A robot's hollow base is open at the back. This part closes it and carries every connection that enters there.

Heights are from the base's underside, widths from its centre line.

- End face to cover: 136 mm wide up to 20 mm high, 132 mm at 53, 128 mm from 55 to 159
- Hollow behind it: 96 mm wide, from 20 to 134 mm high; the metal round it may be tapped
- One M25 cable fitting, 36 mm across flats outside, with a 30 mm nut inside
- Three M12 air unions with 15 mm nuts
- One D-sub 25 socket: flange 53 x 12.5 mm, shell 41.3 x 10.7 mm, screws 47 mm apart
- One M4 earth screw
- Dry indoor use; the plate comes off for service
- 600 a year

All connections must fit in front of a 96 x 114 mm hollow, with room for their nuts. A flat sheet does this, so I laser-cut it from 2 mm DC01 and paint it, with the metal round the earth hole left bare. Laser cutting needs no tool for the mixed holes.

The outline follows the base's end face, 0.5 mm inside it. Four 4.5 mm holes at ±55 mm, 10 and 150 mm high, put the M4 screws into solid metal below and above the hollow.

The cable fitting sits 24 mm to one side and 45 mm up, where its nut's corners stay inside the hollow. The unions stand in a column on the other side, 36 mm out and 20 mm apart; their nuts measure 17.3 mm over corners, which leaves 2.7 mm between them. The D-sub lies across the top at 120 mm. Its window is 42.5 x 11.4 mm, and one 3.2 mm slot serves both screws. The socket's flange covers it.

The model, in CadQuery:

```python
"""Rear plate."""

import cadquery as cq

BASE_H = 159
SHEET = 2
BASE_W = 128
FOOT_H, FLARE_W, FLARE_H = 20, 136, 55
PANEL_SCREWS = [(y, z) for y in (-55, 55) for z in (10, BASE_H - 9)]
INLET_AT, REAR_SOCKET_AT, EARTH_AT = (24, 45), (0, 120), (-8, 72)  # across from the centre line, up from the base's underside
REAR_UNIONS = [(-36, 34 + 20 * k) for k in range(3)]
FITTING_M = 25
UNION_M = 12
DSUB_CUT = (11.4, 42.5)
DSUB_PITCH = 47
CLEAR = {3: 3.4, 4: 4.5, 5: 5.5, 10: 11}


def base_outline():
    side = [(FLARE_W / 2, 0), (FLARE_W / 2, FOOT_H), (BASE_W / 2 + 2, FLARE_H - 2), (BASE_W / 2, FLARE_H), (BASE_W / 2, BASE_H)]
    points = side + [(-y, z) for y, z in side[::-1]]
    section = cq.Wire.makePolygon([cq.Vector(y, z, 0) for y, z in points], close=True)
    return section.fillet2D(2, section.Vertices())


def make_front_plate():
    """Lies flat: x across the base, y up it."""
    return (
        cq.Workplane("XY")
        .add(base_outline())
        .toPending()
        .offset2D(-0.5)
        .extrude(SHEET)
        .pushPoints(PANEL_SCREWS)
        .circle(CLEAR[4] / 2)
        .cutThruAll()
    )


def socket_cutout():
    slot = cq.Workplane("XY").slot2D(DSUB_PITCH + 3.2, 3.2).extrude(SHEET)
    return (
        cq.Workplane("XY")
        .rect(DSUB_CUT[1], DSUB_CUT[0])
        .extrude(SHEET)
        .edges("|Z")
        .fillet(1.5)
        .union(slot)
    )


plate = (
    make_front_plate()
    .pushPoints([INLET_AT])
    .circle(FITTING_M / 2 + 0.2)
    .cutThruAll()
    .pushPoints(REAR_UNIONS)
    .circle(UNION_M / 2 + 0.2)
    .cutThruAll()
    .cut(socket_cutout().translate((*REAR_SOCKET_AT, 0)))
    .pushPoints([EARTH_AT])
    .circle(CLEAR[4] / 2)
    .cutThruAll()
)

result = plate
```
